A thin tube joins the two halves of a nutrunner spindle, and at each of its ends this part pulls a 3 mm web with a 58 mm bore against the tube's shoulder, so that the joint has no end play. Measured from the web's face, the tube's outside thread, M56×1, runs from 1.1 to 5 mm, and a ball bearing fitted later begins at 5.5 mm; the tighter of the two pockets is 63 mm across and can be reached only along the axis. Torque passes by splines elsewhere, so the part holds its own clamping force and the overhang of a level spindle, 156 N at most 0.25 m behind it, and we need 300 a year.

The pocket leaves only a thin ring: 62.5 mm outside, 0.25 mm clear all round, and 5 mm thick, which stays 0.5 mm short of the bearing. The thread engages over 3.9 mm. The overhang, 39 N m, pulls on its worst side like 4 × 39 / 0.056 = 2.8 kN all round; over π × 56 × 3.9 = 690 mm² that is only 4 MPa.

No spanner can reach the rim from the side. Six round notches therefore run through the full thickness, and a tubular spanner with pegs enters them from the end. They are 1.25 mm deep, which leaves 2 mm to the thread. Between the notches the face bears on the web from 58 mm outwards.

42CrMo4, bought quenched and tempered, keeps the thin notched rim from being bruised by the spanner. The nut is turned and threaded on a stub of tube, notched and parted off, then blackened.

The part in OpenSCAD (millimetres):

```openscad
// Ring nut.

$fn = 192;

NUT_THREAD = 56;
NUT_D = 62.5;
NUT_T = 5;
EDGE = 0.3;  // lead-in chamfer
NUT_NOTCHES = 6;
NOTCH_D = 6;
NOTCH_ORBIT = 33;

eps = 0.01;

module half_section() {
    bore = NUT_THREAD / 2;
    rim = NUT_D / 2;
    polygon([
        [bore + EDGE, 0],
        [rim - EDGE, 0],
        [rim, EDGE],
        [rim, NUT_T - EDGE],
        [rim - EDGE, NUT_T],
        [bore + EDGE, NUT_T],
        [bore, NUT_T - EDGE],
        [bore, EDGE]
    ]);
}

module nut() {
    difference() {
        rotate_extrude() half_section();
        for (k = [0 : NUT_NOTCHES - 1])
            rotate([0, 0, k * 360 / NUT_NOTCHES])
                translate([NOTCH_ORBIT, 0, -eps])
                    cylinder(d = NOTCH_D, h = NUT_T + 2 * eps);
    }
}

// The nut's axis lies along X.
rotate([90, 0, 90]) nut();
```
